- Closes one long side of a drone's electronics bay against dust and spray.
- Datum: the frame's edge at mid-height, y along the frame from its centre.
- Above and below lie two flat plates, 65 mm apart, whose straight edges run from y = -263 to 263.
- At each end an arm block fills the height between the plates and closes the frame's corner. It is 60 mm square in plan, with corners rounded by 4 mm, and its centre lies 43.5 mm inside the edge at y = -269.4 or 269.4. Its arm points outward, turned 39° from square to the edge toward that end. The block's side toward the panel is recessed by 9.5 mm over its middle 30 mm.
- The head of an M5 screw, 8.5 mm across, stands on the lower plate 12 mm inside the edge, at y = -90.
- Five spacers stand 22 mm inside the edge, at y = -227, -115, -40, 95 and 227. Each has a foot 11 mm wide and 35 mm long, and is cut to the height that the panel leaves.
- Each spacer passes an M5 tank screw on its axis, and takes M3 screws 14 mm before and behind it, from above and below.
- No flight load beyond the clamping of those screws.
- Leads and boards fill the bay, so it should take little room inside.
- Two per aircraft, one a side: 400 a year.

A wall that only keeps dirt out can be 1 mm sheet. 5052-H32 bends to a 1 mm inside radius, and laser and brake need no special tool at 400 a year.

I make it a channel, 65 mm high outside, so that its flanges lie against both plates. Full-depth flanges would cost room in the bay. They are therefore 7 mm lips, which widen to 30 mm tabs only at the spacers. Each tab is 36 mm wide and covers the spacer's 35 mm foot. The screws that hold the spacers clamp the tabs too, so the panel needs no fasteners of its own.

Holes are 7 mm for the tank screw and 3.4 mm for the M3s. The panel is the same above and below its middle, so turned over about its length it fits the other side, and one part serves both. The panel stops 4 mm short of each end of the plates' straight edges, so that its lips clear the arm blocks by 1 mm. That leaves a slit 4.8 mm wide and 65 mm high between the wall and each block, which would let dust and spray in. I therefore have it sealed at assembly: once the arms are in and the upper plate is screwed down, each slit is filled over its full height with 6 mm closed-cell foam cord, which it squeezes by a fifth, and covered with neutral-cure silicone from wall to block. Whoever takes out an arm block or the panel cuts this seal, and makes it anew afterwards.

CAD program (FreeCAD, mm):

```python
"""Side panel."""

import FreeCAD as App
import Part
from FreeCAD import Vector

FRAME_H = 65
FRAME_X = 157
SIDE_Y = 263
TANK_BOLT_X, TANK_BOLT_YS, TANK_HOLE = 135, (-227, -115, -40, 95, 227), 7  # the wide holes let the tanks grow with heat
PANEL_T, PANEL_LIP, PANEL_TAB, PANEL_TAB_W, LIP_Y = 1, 7, 30, 36, 259  # foam cord and silicone close the slits between the wall's ends and the arm blocks
LOBE_YS = (-14, 14)


def outline(points):
    """A face in XY through square corners (x, y) or (x, y, radius)."""
    corners = [Vector(p[0], p[1], 0) for p in points]
    starts, middles, ends = [], [], []
    for i, p in enumerate(points):
        corner = corners[i]
        radius = p[2] if len(p) == 3 else 0
        back = (corners[i - 1] - corner).normalize()
        ahead = (corners[(i + 1) % len(corners)] - corner).normalize()
        inward = back + ahead
        starts.append(corner + back * radius)
        middles.append(corner + inward * (radius * (1 - 0.5 ** 0.5)))
        ends.append(corner + ahead * radius)
    edges = []
    for i, p in enumerate(points):
        edges.append(Part.LineSegment(ends[i - 1], starts[i]).toShape())
        if len(p) == 3:
            edges.append(Part.Arc(starts[i], middles[i], ends[i]).toShape())
    return Part.Face(Part.Wire(edges))


def panel_flange(edge):
    """The side panel's flange in plan, from x = edge inward: a narrow lip, and a tab under each spacer."""
    corners = [(edge, -LIP_Y), (-PANEL_LIP, -LIP_Y)]
    for y in TANK_BOLT_YS:
        corners += [(-PANEL_LIP, y - PANEL_TAB_W / 2, 2), (-PANEL_TAB, y - PANEL_TAB_W / 2, 3), (-PANEL_TAB, y + PANEL_TAB_W / 2, 3), (-PANEL_LIP, y + PANEL_TAB_W / 2, 2)]
    return corners + [(-PANEL_LIP, LIP_Y), (edge, LIP_Y)]


high, t = FRAME_H / 2, PANEL_T
channel = [(-PANEL_TAB, high), (0, high, 2 * t), (0, -high, 2 * t), (-PANEL_TAB, -high), (-PANEL_TAB, t - high), (-t, t - high, t), (-t, high - t, t), (-PANEL_TAB, high - t)]
profile = outline(channel).rotated(Vector(0, 0, 0), Vector(1, 0, 0), 90)
panel = profile.translated(Vector(0, -SIDE_Y, 0)).extrude(Vector(0, 2 * SIDE_Y, 0))

flange = outline(panel_flange(1)).translated(Vector(0, 0, -FRAME_H))
panel = panel.common(flange.extrude(Vector(0, 0, 2 * FRAME_H)))

holes = []
for y in TANK_BOLT_YS:
    x = TANK_BOLT_X - FRAME_X
    holes.append(Part.makeCylinder(TANK_HOLE / 2, 2 * FRAME_H, Vector(x, y, -FRAME_H)))
    for lobe_y in LOBE_YS:
        holes.append(Part.makeCylinder(3.4 / 2, 2 * FRAME_H, Vector(x, y + lobe_y, -FRAME_H)))

result = panel.cut(holes).removeSplitter()
Part.show(result)
```
